A laser shines down into a printer's oven through a metal collar in the roof. The collar's flange is as hot as the oven, up to 200 °C, and the optics plate above it must stay cool. This part covers the flange.

Positions are from the beam's axis, with y toward the rear, and heights from the flange's top.

- Flange: 150 mm wide, from y = −162 to 110.
- The collar's chimney rises through the part. It is 98 × 98 mm about the axis, with a 62 mm wide arm forward to y = −136. Its outer corners have radii of 7 to 8 mm.
- An M4 screw end stands 1 mm proud at (0, −152), and two M3 ends stand 4 mm proud at (±15, 96.5).
- Room: 152 mm wide, y = −165 to 111, and 23 mm up to the optics plate, which must not be touched.
- It carries no load.
- Quantity: 1,500 a year.

Ceramic fibre board stands the 200 °C, carries no load here, and can be routed without a tool of its own, which suits 1,500 a year. Routing frees fine fibres, and those of the common aluminosilicate board are classed in the EU as a presumed cause of cancer. The order must therefore name alkaline earth silicate board, which stands 200 °C as well, and the router needs dust extraction.

- **Thickness:** 20 mm of board in 23 mm of height leaves 3 mm of air under the optics plate, so no heat passes by contact.
- **Outline:** 150 × 272 mm matches the flange and leaves 1 mm to the sides and rear of its room.
- **Opening:** it follows the chimney with 1 mm to spare all round, so the board drops over it without scraping. A plain rectangle round the chimney would bare the flange on both sides of the narrow arm.
- **Screw ends:** an 11 mm hole clears the front one. The two rear ones share a notch 44 mm wide, open to the rear edge, because they stand 4 mm up and would hold the board off the flange.
- **Corners:** no inside radius is under 5.5 mm, so one 10 mm cutter does the whole board.

The model, in FreeCAD:

```python
"""Collar insulation."""

import math

import FreeCAD as App
import Part
from FreeCAD import Vector

LEAF_PITCH = 30
OVEN_REAR = 140
LAGGING = 20
BEAM_HOLE = 86
CAMERA_Y = -114
THUMB_Y = -152
TRAY_AXIS_Y = 86
ALL = (-1200, 1200)  # right through


def about(middle, width):
    return middle - width / 2, middle + width / 2


def outline(points):
    """A polygon with square corners; the third number rounds that corner."""
    corners = [Vector(u, v, 0) for u, v, radius in points]
    arcs = []
    for i, corner in enumerate(corners):
        radius = points[i][2]
        back = (corners[i - 1] - corner).normalize() * radius
        ahead = (corners[(i + 1) % len(corners)] - corner).normalize() * radius
        middle = corner + (back + ahead) * (1 - math.sqrt(0.5))
        arcs.append((corner + back, middle, corner + ahead))
    edges = []
    for i, (start, middle, end) in enumerate(arcs):
        edges.append(Part.LineSegment(arcs[i - 1][2], start).toShape())
        edges.append(Part.Arc(start, middle, end).toShape())
    return Part.Face(Part.Wire(edges))


def oblong(across, up, radius):
    points = [(across[0], up[0]), (across[1], up[0]), (across[1], up[1]), (across[0], up[1])]
    return outline([(*p, radius) for p in points])


def prism(face, span):
    """Extrudes a face over a span of z."""
    return face.translated(Vector(0, 0, span[0])).extrude(Vector(0, 0, span[1] - span[0]))


def bore(at, diameter, span=ALL):
    return Part.makeCylinder(diameter / 2, span[1] - span[0], Vector(at[0], at[1], span[0]))


def collar_flange():
    return oblong(about(0, 150), (THUMB_Y - 10, TRAY_AXIS_Y + 24), 6)


def chimney(play=0):
    wide, narrow, front = BEAM_HOLE / 2 + 6 + play, 31 + play, CAMERA_Y - 22 - play
    right = [(narrow, front, 8), (narrow, -wide, 10), (wide, -wide, 7), (wide, wide, 8)]
    return outline(right + [(-x, y, radius) for x, y, radius in right[::-1]])


board = prism(collar_flange(), (0, LAGGING))
board = board.cut(prism(chimney(1), ALL))
board = board.cut(bore((0, THUMB_Y), 11))
board = board.cut(prism(oblong(about(0, LEAF_PITCH + 14), (TRAY_AXIS_Y + 4, OVEN_REAR), 5.5), ALL))

result = board
Part.show(result)
```
